In a walking robot's hip, this part turns with the roll drive and carries the thigh's pitch joint and the lever that swings it. Take the hip's centre as datum, x across, y back, z up. The roll drive's output face lies at y = 32 and looks back: a 60 mm pilot, six M6 threads on a 38 mm circle, two of them at z = 0, and a 3 mm dowel at 25 mm radius, at x = 21.7, z = −12.5. Its fixed body, 96 mm in diameter, lies in front of that, and from y = 3.5 forward sits in a holder of 100 mm. A 5.5 mm cable comes out at the back through the drive's hollow shaft, whose bore is 9 mm. The thigh turns about x on two 20 × 37 × 9 bearings, whose outer faces are at x = ±63; its cheeks begin at ±65. A linear actuator's eye, 14 mm wide with a 10 mm pin, acts at y = 82, z = −79 with up to 4,740 N. On one leg the joint also bears 785 N. Four are needed a year, for dry indoor use.

The actuator's 4,740 N on a 114 mm lever makes 540 N m, which must pass through one compact piece from crank to roll drive. I mill it from a 7075-T6 block.

A 15.5 mm back plate takes the drive's flange in a 1.5 mm recess. The M6 heads are sunk, so they clamp 8 mm. Two arms reach forward round the drive. They are 11 mm thick, and their inner faces at x = ±52 leave 2 mm beside the 100 mm holder. Each arm ends in a 48 mm hub, with 5.5 mm of metal round the bearing and a 2 mm lip behind it.

The crank is 34 mm wide, with a 14.4 mm slot for the eye. Its two prongs are 9.8 mm each. Even with only 8 mm of each in use, the pin presses with 4,740 / (2 × 8 × 10) = 30 MPa. Plate and crank are one piece, which leaves no joint between them.

CAD program (build123d, mm):

```python
"""Hip cradle. Turns with the roll unit; carries the pitch bearings and the crank."""

import math
from types import SimpleNamespace as Sizes
from build123d import *

STOCK = 1.5
EDGE = 0.4  # lead-in on turned edges and on the mouths of bores
SLIP, TIGHT = 0.04, 0.02  # play of a pilot or journal, and interference of a press fit
PILOT = 1.5  # depth of a centring recess
DOWEL_D, DOWEL_LENGTH, DOWEL_OUT = 3, 8, 3  # the pins that clock a joint, and how far they stand out
METRIC = {2: (0.4, 2.4, 3.8, 1.5), 2.5: (0.45, 2.9, 4.5, 2), 3: (0.5, 3.4, 5.5, 2.5), 4: (0.7, 4.5, 7, 3),
          5: (0.8, 5.5, 8.5, 4), 6: (1, 6.6, 10, 5), 8: (1.25, 9, 13, 6), 10: (1.5, 11, 16, 8)}
BOARD_D = 62
BOARD_LIFT = 4
WAVE_HUB = 4.5  # by which a wave generator's hub stands out behind its circular spline
FLOAT = 0.8  # room for the wave spring behind a rotor's rear bearing


def rotary_sizes(**sizes):
    """Adds the stations along the axis: the output face is z = 0, and the unit lies below it."""
    u = Sizes(**sizes)
    u.z_ring = -u.nose - u.ring[2]
    u.z_plate = u.z_ring - u.plate
    u.z_boss = u.z_plate + u.sunk
    u.z_web = u.z_boss - u.gear_length
    u.z_fixed = u.z_web - WAVE_HUB - u.bearing[2]  # the rear faces of the rotor's two bearings, which lie partly inside the winding
    u.z_motor = u.z_web - 6
    u.z_rear = u.z_motor - u.motor.length - 2
    u.z_floating = u.z_rear + u.nest + FLOAT - u.bearing[2]
    u.z_cover = u.z_floating - FLOAT - 1
    u.z_rim = u.z_cover - 6.5
    u.z_board = u.z_rim - BOARD_LIFT
    u.z_mount = -u.nose - u.front_length
    u.retainer, u.retainer_pcd = u.bearing[1] + 11, u.bearing[1] + 4.5
    return u


MOTOR_70 = Sizes(tag="70", d=69, length=18, rotor=42, bore=30, stack=10, grams=(170, 45), name="70 x 10, 48 V 7 A, 0.74 N m, 2.3 N m peak, 3500 rpm")
MOTOR_60 = Sizes(tag="60", d=60, length=37, rotor=38, bore=30, stack=25, grams=(290, 80), name="60 x 25, 48 V 11 A, 0.9 N m, 2.8 N m peak, 5300 rpm")
LARGE = rotary_sizes(
    tag="20", motor=MOTOR_70, flange=60, nose=10, clamp=3.5, ring=(50, 80, 13), ring_name="RB5013UU", ring_grams=270,
    plate=3.5, sunk=2, spigot=6, gear=70, gear_length=29, spline=7.5, spline_pcd=62, spline_screw=(3, 12), cup=52, boss=3, boss_d=32, pilot=16,
    wave_bore=15, gear_grams=280, bearing=(17, 26, 5), bearing_name="6803", nest=3.5,
    tube=(11, 9), front=96, front_length=20, rear=80, cover_pcd=74.5, rim=BOARD_D, bolts=6,
    out_pcd=38, out_screw=(6, 20), out_grip=8, dowel_r=25, flex_pcd=24, flex_screw=(5, 20), mount_pcd=88, mount_screw=(4, 30), ring_screw=(4, 12),
    mount_turn=30, out_turn=0, lead_turn=225)
BALL_10 = (10, 19, 6, 16, 12.5, 20)
LONG = Sizes(
    tag="12", motor=MOTOR_60, screw=12, stud=8, nut=(24, 32), nose=(20, 8), nut_name="six circuits, 5.5 kN dynamic and 10 kN static",
    sleeve_bore=16, outlet=6, bearing=(20, 42, 16), bearing_name="3004", bearing_grams=90,
    lock=(32, 6), shoulder=25, ball=BALL_10, head=30, head_t=9, flats=27, tube=40, tube_bore=34, flange=5, collar=56, collar_length=43,
    tie_pcd=49, tie=(3, 55), box=66, box_r=14, box_length=72, roof=10, lid=4, lid_pcd=73, lid_screw=(3, 10), encoder=38,
    pin=10, eye=12, eye_t=14, shank=24, gap=4, guide=0)
SUB, CUT = Mode.SUBTRACT, Mode.INTERSECT
X, Y, Z = Vector(1, 0, 0), Vector(0, 1, 0), Vector(0, 0, 1)
SIDES = (1, -1)


def polar(r, degrees, u=0.0, v=0.0):
    return u + r * math.cos(math.radians(degrees)), v + r * math.sin(math.radians(degrees))


def outline(*corners):
    """A face through corners (u, v) or (u, v, radius)."""
    bends = []
    for k, (u, v, *r) in enumerate(corners):
        p = Vector(u, v)
        a, b = ((Vector(*corners[(k + step) % len(corners)][:2]) - p).normalized() for step in (-1, 1))
        half, r = math.radians(a.get_angle(b)) / 2, r[0] if r else 0
        bends.append((p + a * (r / math.tan(half)), p + (a + b).normalized() * (r / math.sin(half) - r), p + b * (r / math.tan(half))) if r else (p, p, p))
    edges = []
    for (a, m, b), following in zip(bends, bends[1:] + bends[:1]):
        edges += [Edge.make_three_point_arc(a, m, b)] if (a - b).length > 1e-6 else []
        edges += [Edge.make_line(b, following[0])] if (following[0] - b).length > 1e-6 else []
    return Face(Wire(edges))


def rect(u0, u1, v0, v1, r=0):
    return outline((u0, v0, r), (u1, v0, r), (u1, v1, r), (u0, v1, r))


def twin(*half):
    """A face that is symmetric about u = 0, from the corners of its right half."""
    return outline(*half, *((-u, *rest) for u, *rest in reversed(half) if u))


def hull(*circles):
    """The face that a belt round the circles (u, v, radius) encloses."""
    if sum(a[0] * b[1] - a[1] * b[0] for a, b in zip(circles, circles[1:] + circles[:1])) < 0:
        circles = circles[::-1]
    pairs = list(zip(circles, circles[1:] + circles[:1]))
    normals = [math.degrees(math.atan2(b[1] - a[1], b[0] - a[0]) - math.acos((a[2] - b[2]) / math.dist(a[:2], b[:2]))) for a, b in pairs]
    edges = []
    for k, (a, b) in enumerate(pairs):
        first, last = normals[k - 1], normals[k]
        edges.append(Edge.make_three_point_arc(*(polar(a[2], t, *a[:2]) for t in (first, first + (last - first) % 360 / 2, last))))
        edges.append(Edge.make_line(polar(a[2], last, *a[:2]), polar(b[2], last, *b[:2])))
    return Face(Wire(edges))


def slabs(plane, way, faces, spans, mode):
    """Extrudes each face of the plane over each span along way."""
    faces = faces if isinstance(faces, list) else [faces]
    add([Solid.extrude(Pos(way * a) * (plane * face), way * (b - a)) for face in faces for a, b in spans], mode=mode)


def across(faces, *spans, mode=Mode.ADD):
    """Extrudes a side view (y, z) along X."""
    slabs(Plane.YZ, X, faces, spans, mode)


def fore(faces, *spans, mode=Mode.ADD):
    """Extrudes a front view (x, z) along Y."""
    slabs(Plane.XZ, Y, faces, spans, mode)


def upward(faces, *spans, mode=Mode.ADD):
    """Extrudes a plan (x, y) along Z."""
    slabs(Plane.XY, Z, faces, spans, mode)


def spot(x, y, z, way=Z):
    """A place whose z points along way; its x stays the piece's x, or is the piece's y on a side face."""
    return Plane((x, y, z), Y if abs(way.X) > 0.9 else X - way * way.X, way).location


def circle_of(pcd, count, z=0.0, turn=0, on=Location(), down=False):
    """Places on a bolt circle."""
    return [on * Pos(*polar(pcd / 2, turn + k * 360 / count), z) * Rot(X=180 * down) for k in range(count)]


def rod(d, z0, z1):
    return Solid.make_cylinder(d / 2, z1 - z0, Plane((0, 0, z0)))


CUTS = []  # the machined features of the pieces built so far, in their order


def machined(part, kind, places, tool, **sizes):
    CUTS.append(Sizes(before=part.part, kind=kind, places=places, **sizes))
    add([place * tool for place in places], mode=SUB)


def drill_bit(*steps):
    """The room that drills leave: steps (diameter, z) from the top down, and a point of 140 degrees."""
    (d, z), (_, top) = steps[-1], steps[0]
    corners = [(0, 0, top), *((d / 2, 0, z) for d, z in steps), (0, 0, z - d / 2 * math.tan(math.radians(20)))]
    return Solid.revolve(Face(Wire.make_polygon(corners)), 360, Axis.Z)


def drill(part, places, d, depth, flat=False):
    machined(part, "drill", places, rod(d, -depth, 0.5) if flat else drill_bit((d, 0.5), (d, -depth)), d=d, depth=depth, flat=flat)


def clearance(part, places, size, depth):
    drill(part, places, METRIC[size][1], depth + 0.5)


def ream(part, places, size, depth, blind=False, press=True, lead=False):
    """For a pin or bush of that size, pressed in with 0.02, or with 0.03 from size 10 on."""
    d = size - press * TIGHT * (1.5 if size >= 10 else 1)
    tool = drill_bit((d, 0.5), (d, -depth - 1.2)) if blind else rod(d, -depth - 0.5, 0.5)
    machined(part, "ream", places, tool, d=d, depth=depth)
    if lead:
        lead_in(part, places, d)


def seat(part, places, d, height, fit=False):
    """A round, flat-bottomed seat with its floor at each place; a fit is finished with the boring head."""
    machined(part, "seat", places, rod(d, 0, height), d=d, height=height, fit=fit)


def lead_in(part, places, d, size=EDGE):
    """A chamfer or countersink on the mouth of a bore, which lies at each place."""
    machined(part, "chamfer", places, Pos(Z=-size - EDGE) * Solid.make_cone(d / 2 - EDGE, d / 2 + size + 0.1, size + EDGE + 0.1), d=d, size=size)


def dowel_holes(part, places, press):
    """The hole that a dowel is pressed into, or the one that slips over it."""
    ream(part, places, DOWEL_D + TIGHT * (not press), DOWEL_LENGTH - DOWEL_OUT if press else DOWEL_OUT, blind=True, press=press)


def pocket(part, place, face, height):
    """A milled pocket or slot with its floor at the place."""
    machined(part, "pocket", [place], Solid.extrude(face, Z * height), face=face, height=height)


def flange_dowel(u, face=Location()):
    return face * Pos(*polar(u.dowel_r, u.out_turn + 180 / u.bolts))


def flange_seat(part, u, face, depth=None):
    """The recess, screw holes, dowel hole and cable hole of a link on a unit's output face."""
    floor = face * Rot(X=180)
    seat(part, [floor], u.flange + SLIP, PILOT + STOCK + 1)
    lead_in(part, [floor * Pos(Z=PILOT)], u.flange + SLIP)
    clearance(part, circle_of(u.out_pcd, u.bolts, 0, u.out_turn, floor), u.out_screw[0], depth or u.out_grip)
    dowel_holes(part, [flange_dowel(u, face) * Rot(X=180)], press=False)
    drill(part, [floor], u.tube[1] + 1.5, (depth or u.out_grip) + 0.5)


def flange_heads(u, face, grip=None):
    """Where the heads of the output screws bear."""
    return circle_of(u.out_pcd, u.bolts, grip or u.out_grip, u.out_turn, face)


HIP_ROLL_FACE = 32
HIP_CRANK = (82, -79)
JOINT_BEARING = (20, 37, 9)  # 6904
HIP_HALF = 63
CRANK_HALF = 17

face, front, back, (y, z) = spot(0, HIP_ROLL_FACE, 0, Y), HIP_ROLL_FACE - PILOT, 46, HIP_CRANK
bore, outside, width = JOINT_BEARING
with BuildPart() as cradle:
    across(hull((0, 0, 24), (back - 12, -22, 12), (back - 12, 22, 12)), (-HIP_HALF, HIP_HALF))
    upward(twin((HIP_HALF, -30), (HIP_HALF, back, 20)), (-40, 40), mode=CUT)
    fore(twin((34, -31, 40), (HIP_HALF + 1, -24.5), (HIP_HALF + 1, 24.5), (0, 35, 100)), (-30, back), mode=CUT)
    upward(rect(11 - HIP_HALF, HIP_HALF - 11, -30, front), (-40, 40), mode=SUB)
    across(outline((front, 0), (back, 0), (back, -28, 10.5), (y + 14, z + 8, 12), (y + 14, z - 14, 12), (y - 6, z - 14, 14), (front, -52, 8)), (-CRANK_HALF, CRANK_HALF))
    seat(cradle, [spot(s * (HIP_HALF - width), 0, 0, X * s) for s in SIDES], outside - TIGHT, width + 0.5, fit=True)
    seat(cradle, [spot(s * (HIP_HALF - 11.5), 0, 0, X * s) for s in SIDES], outside - 4, 3)
    lead_in(cradle, [spot(s * HIP_HALF, 0, 0, X * s) for s in SIDES], outside - TIGHT)
    ream(cradle, [spot(CRANK_HALF, y, z, X)], LONG.pin, 2 * CRANK_HALF, lead=True)
    pocket(cradle, spot(0, y - 31, 0, Y), rect(-LONG.eye_t / 2 - 0.2, LONG.eye_t / 2 + 0.2, 34, 110, 6), 46)
    seat(cradle, flange_heads(LARGE, face), 11, 7)
    flange_seat(cradle, LARGE, face, back - HIP_ROLL_FACE)

result = cradle.part
```
